In a robot's elbow, a wheel on an intermediate shaft takes the drive from a 16-tooth motor pinion (module 1, 20°, shift +0.3) at 70 mm centres, with 0.1 mm of play. Take the shaft's shoulder as zero and count backward as minus: the pinion's teeth reach from −13 to +1 mm. The wheel's seat on the shaft is 17.02 mm thick and 31 mm long, with a 5 mm wide, 25 mm long key centred at −15.5 mm that stands 2 mm proud. On a parallel axis 94.5 mm away turn two other wheels, one of 77.6 mm tip radius from −32 to −20 mm, one of 85 mm from +2 mm on. The ratio is 7.75. It carries 35 N m at peak and turns at 333 rpm in oil; 1,200 are made a year.

A ratio of 7.75 on 16 teeth gives 124. A shift of −0.3 balances the pinion's and keeps the centres at 70 mm; the wheel is 125.4 mm across its tips.

The neighbours shape the rest. The toothed rim is 12 mm wide, from −12 mm to the shoulder, so it clears one wheel by 8 mm and the other by 2 mm. Behind it only a 30 mm hub runs back to −30 mm, passing the nearer wheel's tips with 1.9 mm to spare. A rim as long as the hub would run into them.

The 17 mm bore goes on warm over a seat 0.02 mm larger. Over 30 mm that grip holds roughly 100 N m, three times the load, and the broached 5 mm keyway backs it up.

I use 42CrMo4, turned, broached and hobbed, then induction-hardened on the teeth alone, since case-hardening the whole thin disc would warp it.

The model, in build123d:

```python
"""Idler wheel, its axis along Z: the shaft's shoulder lies at z = 166, and backward is toward -Z."""

import math
from collections import namedtuple
from functools import cache
from build123d import *

LEAD_IN = 0.6  # chamfer on seats and shaft ends
PITCH = {3: 0.5, 4: 0.7, 5: 0.8, 6: 1, 8: 1.25, 10: 1.5, 12: 1.75, 16: 1.5}  # M16: a fine thread
Stage = namedtuple("Stage", "module pinion wheel play shift pressure", defaults=[0, 20])  # play: the backlash of the mesh as it is set, half of it off each gear
STAGE_4A = Stage(1, 16, 124, 0.1, 0.3)


def polar(radius, angle, about=(0, 0)):
    return about[0] + radius * math.cos(math.radians(angle)), about[1] + radius * math.sin(math.radians(angle))


def oblong(u0, u1, v0, v1, r=0):
    return [(u0, v0, r), (u1, v0, r), (u1, v1, r), (u0, v1, r)]


WAYS = {"+X": (1, 0, 0), "-X": (-1, 0, 0), "+Y": (0, 1, 0), "-Y": (0, -1, 0), "+Z": (0, 0, 1), "-Z": (0, 0, -1)}
NEXT = {"X": "+Y", "Y": "+Z", "Z": "+X"}


def spot(axis, uv, level):
    return Vector({"X": (level, uv[0], uv[1]), "Y": (uv[0], level, uv[1]), "Z": (uv[0], uv[1], level)}[axis[-1]])


def sign(side):
    return -1 if side[0] == "-" else 1


def seat(side, uv=(0, 0), level=0, turn=0):
    """The place of a round piece whose Z looks to that side."""
    return Plane(spot(side, uv, level), WAYS[NEXT[side[-1]]], WAYS[side]).location * Rot(0, 0, turn)


def rounded_corners(points):
    """For each corner its one point, or the start, middle and end of its arc."""
    out = []
    for before, here, after in zip(points[-1:] + points[:-1], points, points[1:] + points[:1]):
        p, r = Vector(*here[:2]), here[2] if len(here) > 2 else 0
        a, b = (Vector(*before[:2]) - p).normalized(), (Vector(*after[:2]) - p).normalized()
        half = math.radians(a.get_angle(b)) / 2
        arc = [p + a * (r / math.tan(half)), p + (a + b).normalized() * (r / math.sin(half) - r), p + b * (r / math.tan(half))] if r else [p]
        out.append([(q.X, q.Y) for q in arc])
    return out


def outline(points, axis="Z", level=0):
    arcs, edges = [[spot(axis, q, level) for q in arc] for arc in rounded_corners(list(points))], []
    for arc, following in zip(arcs, arcs[1:] + arcs[:1]):
        if len(arc) == 3:
            edges.append(Edge.make_three_point_arc(*arc))
        if (following[0] - arc[-1]).length > 1e-5:
            edges.append(Edge.make_line(arc[-1], following[0]))
    return Wire(edges)


def sketch(points, axis="Z", level=0):
    return Face(outline(points, axis, level))


def slab(points, axis, start, end):
    return Solid.extrude(sketch(points, axis, start), spot(axis, (0, 0), end - start))


def spun(points, axis="Z", uv=(0, 0)):
    """The outline (radius, level) revolved about a line along the axis."""
    return seat("+" + axis[-1], uv) * Solid.revolve(sketch(points, "Y"), 360, Axis.Z)


def steps(start, *runs, bore=False, edge=LEAD_IN):
    """The line (radius, z) of a shaft or bore from its (diameter, end) runs, with a chamfer on each edge that stands out."""
    way, line = -1 if bore else 1, []
    for k, (d, end) in enumerate(runs):
        before, after = (way * (d - runs[j][0]) / 2 if 0 <= j < len(runs) else edge for j in (k - 1, k + 1))
        a, b = (min(max(rise, 0), edge) * bool(d) for rise in (before, after))
        line += [(d / 2 - way * a, start), (d / 2, start + a), (d / 2, end - b), (d / 2 - way * b, end)]
        start = end
    return [p for p, q in zip(line, [None] + line) if q is None or math.dist(p, q) > 1e-6]


Turned = namedtuple("Turned", "outside inside", defaults=[None])


def half_section(piece):
    inside = piece.inside or [(0, piece.outside[0][1]), (0, piece.outside[-1][1])]
    while len(inside) > 2 and inside[0][0] == inside[1][0] == inside[2][0] == 0:
        inside = [inside[0], *inside[2:]]
    return sketch([*piece.outside, *inside[::-1]], "Y")


Drilled = namedtuple("Drilled", "side uv level d depth kind through", defaults=["drill", False])  # drill, tap, ream, flat, bored; paired: reamed to its bottom with its mate screwed on
Bore = namedtuple("Bore", "side uv level d height core mouth", defaults=[0, 0])  # core: open already; mouth: a seat, chamfered that far above its floor
Pocket = namedtuple("Pocket", "side points level height open", defaults=[False])  # open: a face that the cutter may run over


def drill_depth(hole):
    """How deep the drill's full diameter goes."""
    return hole.depth + (1 if hole.through else {"tap": 2.5 * PITCH.get(hole.d, 0), "ream": 1.5, "paired": 1.5}.get(hole.kind, 0))


def drill_size(hole):
    return round((hole.d - {"tap": PITCH.get(hole.d, 0), "ream": 0.2, "bored": 0.5}.get(hole.kind, 0)) * 20) / 20


def cutter(cut):
    """The room that a feature takes away."""
    if isinstance(cut, Pocket):
        return slab(cut.points, cut.side, cut.level, cut.level + sign(cut.side) * cut.height)
    r = cut.d / 2
    if isinstance(cut, Bore):
        line = [(0, 0), (r, 0), *([(r, cut.mouth - LEAD_IN), (r + LEAD_IN + 0.2, cut.mouth + 0.2), (0, cut.mouth + 0.2)] if cut.mouth else [(r, cut.height), (0, cut.height)])]
    elif cut.through or cut.kind in ("flat", "bored"):
        line = [(0, -cut.depth - cut.through), (r, -cut.depth - cut.through), (r, 1), (0, 1)]
    else:
        core, deep = drill_size(cut) / 2, drill_depth(cut)
        line = [(0, -deep - core * math.tan(math.radians(20))), *([(core, -deep), (core, -cut.depth)] if core < r else []), (r, -cut.depth), (r, 1), (0, 1)]
    return seat(cut.side, cut.uv, cut.level) * spun(line)


def machine(cuts):
    """Cuts the features from the part that is being built: faces and bores, then holes."""
    for cut in cuts:
        if not isinstance(cut, Drilled):
            add(cutter(cut), mode=Mode.SUBTRACT)
    for kinds in (("flat",), ("bored",), ("drill",), ("tap", "ream", "paired")):
        if holes := [cutter(c) for c in cuts if isinstance(c, Drilled) and c.kind in kinds]:
            add(holes, mode=Mode.SUBTRACT)


HUB_KEY = 5
HUB_KEYWAY = 2.3


def keyway(d, start, end):
    return Pocket("+Z", oblong(0, d / 2 + HUB_KEYWAY, -HUB_KEY / 2, HUB_KEY / 2), start, end - start)


Teeth = namedtuple("Teeth", "module count shift thinned start end")


def wheel_teeth(stage, start, end):
    return Teeth(stage.module, stage.wheel, -stage.shift, stage.play / 2, start, end)


def tip(teeth):
    return teeth.module * (teeth.count + 2 + 2 * teeth.shift)


def half_tooth(module, count, shift, thinned, radius, degrees=20):
    """Half of the angle that an involute tooth takes at that radius."""
    pressure, pitch = math.radians(degrees), module * count / 2
    here = math.acos(min(pitch * math.cos(pressure) / radius, 1))
    thick = module * (math.pi / 2 + 2 * shift * math.tan(pressure)) - thinned
    return math.degrees(thick / (2 * pitch) + math.tan(pressure) - pressure - math.tan(here) + here)


def tooth_gaps(teeth):
    """The sketch of all that the hob takes from a blank."""
    top = tip(teeth) / 2 + 0.05
    root = tip(teeth) / 2 - 2.25 * teeth.module
    foot = max(root, teeth.module * teeth.count / 2 * math.cos(math.radians(20)))
    edges, step = [], 360 / teeth.count
    point = lambda r, k, way: Vector(*polar(r, k * step + way * half_tooth(*teeth[:4], r)), teeth.start)
    for k in range(teeth.count):
        for way in (-1, 1):
            edges.append(Edge.make_three_point_arc(*[point(r, k, way) for r in (foot, 0.55 * foot + 0.45 * top, top)]))
            if foot > root:
                edges.append(Edge.make_line(point(root, k, way), point(foot, k, way)))
        edges += [Edge.make_line(point(top, k, -1), point(top, k, 1)), Edge.make_line(point(root, k, 1), point(root, k + 1, -1))]
    return Face(Wire.make_circle(top + 1, Plane.XY.offset(teeth.start)), [Wire(edges)])


def hob(teeth):
    extrude(tooth_gaps(teeth), teeth.end - teeth.start, dir=(0, 0, 1), mode=Mode.SUBTRACT)


def round_piece(shape, teeth=None, cuts=()):
    with BuildPart() as piece:
        revolve(half_section(shape), Axis.Z)
        if teeth:
            hob(teeth)
        machine(cuts)
    return piece.part


def plain_bore(d, start, end):
    return steps(start, (d, end), bore=True)


IDLER_HUB, IDLER_SHOULDER, IDLER_SEAT = 136, 166, 17
IDLER_WHEEL_TEETH = wheel_teeth(STAGE_4A, 154, IDLER_SHOULDER)
IDLER_WHEEL = (Turned(steps(IDLER_HUB, (30, IDLER_WHEEL_TEETH.start), (tip(IDLER_WHEEL_TEETH), IDLER_SHOULDER)), plain_bore(IDLER_SEAT, IDLER_HUB, IDLER_SHOULDER)),
               IDLER_WHEEL_TEETH, [keyway(IDLER_SEAT, IDLER_HUB, IDLER_SHOULDER)])


@cache
def make_idler_wheel():
    return round_piece(*IDLER_WHEEL)


result = make_idler_wheel()
```
